The head of a toy robot is a rounded box, and this is the skin round its four sides. Two end plates, 51 mm wide and 41 mm high with 13.5 mm corner radii, stand 39 mm apart and are 2.5 mm thick. They have notches 6.6 mm high in the middle of each side and 9.8 mm wide at top and bottom. From the head's middle, x across and y forward: each ear brings a tab 7.5 mm thick in y and 8 mm high at mid-side. The antenna's tab, 6 x 2.5 mm, enters at the top's centre, with 2.2 mm tapping screws at (5, -6.3) and (-5, 6.3) into a plate underneath. Through the floor pass neck posts, needing 12 x 16 mm, and two hangers 16.4 x 2.5 mm at y = ±9.25. Inner plates carry the neck's load. Our laser's slits must open to 0.7 of the sheet's thickness, and we curve ply to eight thicknesses at the tightest. 10,000 a year.

One strip, bent to the end plates' outline and standing between them, saves four separate panels and their corner joints. The 13.5 mm corners set the sheet: they leave 1.5 mm plywood an inside radius of 12 mm, exactly eight thicknesses, while 2.5 mm would need 20.

It is cut flat by laser and made to bend by 11 rows of slits at each corner. The rows alternate: one 32 mm slit in the middle, then two from the edges with a 4.6 mm bridge between them. Each opens to 1.1 mm, just over the 1.05 mm limit, and tapers to its tip.

The ends meet at the top's centre line. The antenna's screws stand on either side of that seam, so they hold both ends to the plate underneath. Tabs 6.8 and 10 mm wide press into the end plates' notches by 0.2 mm, of which the seam takes 0.1 mm at the top. The openings for ears and hangers are 0.2 mm short for the same grip, and the antenna's has 0.25 mm of play.

The model, in FreeCAD:

```python
"""Head wall."""

import math
import FreeCAD as App
import Part
from FreeCAD import Vector

T = 2.5  # laser ply
GRIP = 0.2  # a pressed tab is so much longer than its slot, twice the laser's scatter
SLOT = T + 0.15  # a slot's width across the ply, whose thickness varies by 6 %
TAB_R = 0.6  # lead-in on the corners of tabs and the mouths of notches
PLAY = 0.25  # of slip fits
NECK_PLAY = 0.5  # of the neck's running gaps, which can't be set
PILOT = 1.76  # for a 2.2 tapping screw
POST_Y = 6.25
NECK_WINDOW = (12, 2 * POST_Y + T + 2 * NECK_PLAY)
HANGER_Y = POST_Y + T + NECK_PLAY
HANGER_TAB = 16.4
HEAD_W, HEAD_H, WALL_L = 51, 41, 39
WALL_T, HEAD_R = 1.5, 13.5  # thinner ply: the laser's least slit is 0.7 thicknesses and the roll's least radius 8
SIDE_TAB, SEAM_TAB, SEAM = 6.8, 10, 0.1
SLITS = 11  # to each corner
SLIT_L, SLIT_BRIDGE = 32, 4.6
SLIT_TIP, SLIT_MID, SLIT_POINT = 0.5, 1.1, 0.4
EAR_TAB = 8
EAR_LAYERS = 3
CAP_SCREWS = [(5, -6.3), (-5, 6.3)]
ANTENNA_TAB = 6


def centred_box(length, width, height, centre=Vector(0, 0, 0)):
    """A box around its centre."""
    return Part.makeBox(length, width, height, centre - Vector(length, width, height) * 0.5)


def rounded(box, axis, radius):
    """A box with its edges along the axis rounded."""
    edges = [e for e in box.Edges if (e.Vertexes[1].Point - e.Vertexes[0].Point).cross(axis).Length < 1e-6]
    return box.makeFillet(radius, edges)


def both_sides(half):
    """An outline from its right half, given from the bottom up."""
    return half + [(-x, y) for x, y in reversed(half) if x]


def neck_way(tab, play=-GRIP):
    """The posts' window, and a slot at each end of it for a hanger's tab of this width."""
    way = [centred_box(*NECK_WINDOW, HEAD_H, Vector(0, 0, -HEAD_H / 2))]
    for y in (-HANGER_Y, HANGER_Y):
        way.append(centred_box(tab + play, SLOT, HEAD_H, Vector(0, y, -HEAD_H / 2)))
    return way


def slit_outlines(index):
    """Corners (along the head, across the slit) of one row of the living hinge: a long slit, or two from the edges."""
    if index % 2 == 0:
        end = SLIT_L / 2
        return [both_sides([(0, -SLIT_MID / 2), (end - SLIT_POINT, -SLIT_TIP / 2), (end, 0), (end - SLIT_POINT, SLIT_TIP / 2), (0, SLIT_MID / 2)])]
    end = SLIT_BRIDGE / 2
    edge = [(end, 0), (end + SLIT_POINT, -SLIT_TIP / 2), (WALL_L / 2, -SLIT_MID / 2), (WALL_L / 2, SLIT_MID / 2), (end + SLIT_POINT, SLIT_TIP / 2)]
    return [edge, [(-y, -w) for y, w in edge]]


X, Y, Z = Vector(1, 0, 0), Vector(0, 1, 0), Vector(0, 0, 1)

wall = rounded(centred_box(HEAD_W, WALL_L, HEAD_H), Y, HEAD_R)
wall = wall.cut(rounded(centred_box(HEAD_W - 2 * WALL_T, 2 * WALL_L, HEAD_H - 2 * WALL_T), Y, HEAD_R - WALL_T))

tabs = []
for side in (-1, 1):  # tabs for the end plates
    centre = X * (side * (HEAD_W - WALL_T) / 2)
    tabs.append(rounded(centred_box(WALL_T, WALL_L + 2 * T, SIDE_TAB, centre), X, TAB_R))
    centre = Z * (side * (HEAD_H - WALL_T) / 2)
    tabs.append(rounded(centred_box(SEAM_TAB, WALL_L + 2 * T, WALL_T, centre), Z, TAB_R))
wall = wall.multiFuse(tabs).removeSplitter()

# the seam, the antenna's way, and the screws that close the seam
wall = wall.cut(centred_box(SEAM, 2 * WALL_L, HEAD_H, Vector(0, 0, HEAD_H / 2)))
wall = wall.cut(centred_box(ANTENNA_TAB + PLAY, T + PLAY, HEAD_H, Vector(0, 0, HEAD_H / 2)))
for x, y in CAP_SCREWS:
    wall = wall.cut(Part.makeCylinder(PILOT / 2, HEAD_H, Vector(x, y, 0)))

for opening in neck_way(HANGER_TAB):
    wall = wall.cut(opening)
wall = wall.cut(centred_box(2 * HEAD_W, (EAR_LAYERS - 1) * T + SLOT, EAR_TAB - GRIP))

slits = []
for quarter, (sx, sz) in enumerate([(1, 1), (-1, 1), (-1, -1), (1, -1)]):
    centre = Vector(sx * (HEAD_W / 2 - HEAD_R), 0, sz * (HEAD_H / 2 - HEAD_R))
    for index in range(SLITS):
        angle = math.radians(90 * (quarter + (index + 0.5) / SLITS))
        outward = Vector(math.cos(angle), 0, math.sin(angle))
        across = Vector(-math.sin(angle), 0, math.cos(angle))
        start = centre + outward * (HEAD_R - 2 * WALL_T)
        for corners in slit_outlines(index):
            points = [start + Y * y + across * w for y, w in corners]
            face = Part.Face(Part.makePolygon(points + points[:1]))
            slits.append(face.extrude(outward * (3 * WALL_T)))
wall = wall.cut(slits)

result = wall.removeSplitter()
Part.show(result)
```
